Racks are picked up from below by a flat steel deck, and at each of four points something on the deck must find a sharp-edged 60 mm hole in the rack, though the rack may stand 15 mm out of place. Once the rack rests on the deck, it must not shift more than 8 mm when the robot brakes, with up to 1.8 kN on one point. The deck is 8 mm thick and has a recess there, 21 mm across and 2 deep, around a 10.5 mm hole with an M8 weld nut beneath. That thread must come free for an eye bolt when the robot is hoisted. With the deck down, the rack's underside is 34 mm above it and must be passed with 10 mm to spare. Make 800 a year.

A cone does the finding. It narrows from 54 mm to 16 mm at a height of 20, so it enters a 60 mm hole up to 22 mm off centre, and passes 14 mm under a waiting rack. Its flank rises at about 43°, steep enough for a steel edge to slide down.

The lowest 2 mm is a straight land of 54 mm. There the hole's edge comes to rest, with 3 mm of play each way, 6 in all.

It is turned from C45 bar, which stands up to the rubbing better than mild steel, and is blackened. A 20.9 mm pilot, 1.8 mm long, sits in the deck's recess and takes the side load: 1.8 kN on 279 mm² is 6 MPa, so the screw is not sheared.

One M8 cap screw holds it from above. Its head sinks into a 13.5 mm bore, 10 deep, and stays 2 mm below the tip. Removing it frees the thread for the eye bolt.

The model, in CadQuery:

```python
"""Stud."""

import cadquery as cq

STUD_D = 54
STUD_TIP = 16
STUD_H = 20
STUD_PILOT = 21
PILOT_DEPTH = 2
STUD_SEAT = 10
STUD_BORE = 13.5
CLEAR = {3: 3.4, 4: 4.5, 5: 5.5, 6: 6.6, 8: 9, 10: 11}
STUD_SECTION = [(CLEAR[8], -PILOT_DEPTH + 0.2), (STUD_PILOT - 0.1, -PILOT_DEPTH + 0.2), (STUD_PILOT - 0.1, 0), (STUD_D, 0), (STUD_D, 2), (STUD_TIP, STUD_H),
                (STUD_BORE, STUD_H), (STUD_BORE, STUD_SEAT), (CLEAR[8], STUD_SEAT)]

stud = (
    cq.Workplane("XZ")
    .polyline([(d / 2, z) for d, z in STUD_SECTION])
    .close()
    .revolve(360, (0, 0), (0, 1))
    .faces("<Z")
    .edges(cq.selectors.RadiusNthSelector(-1))
    .chamfer(0.4)
)

result = stud
```
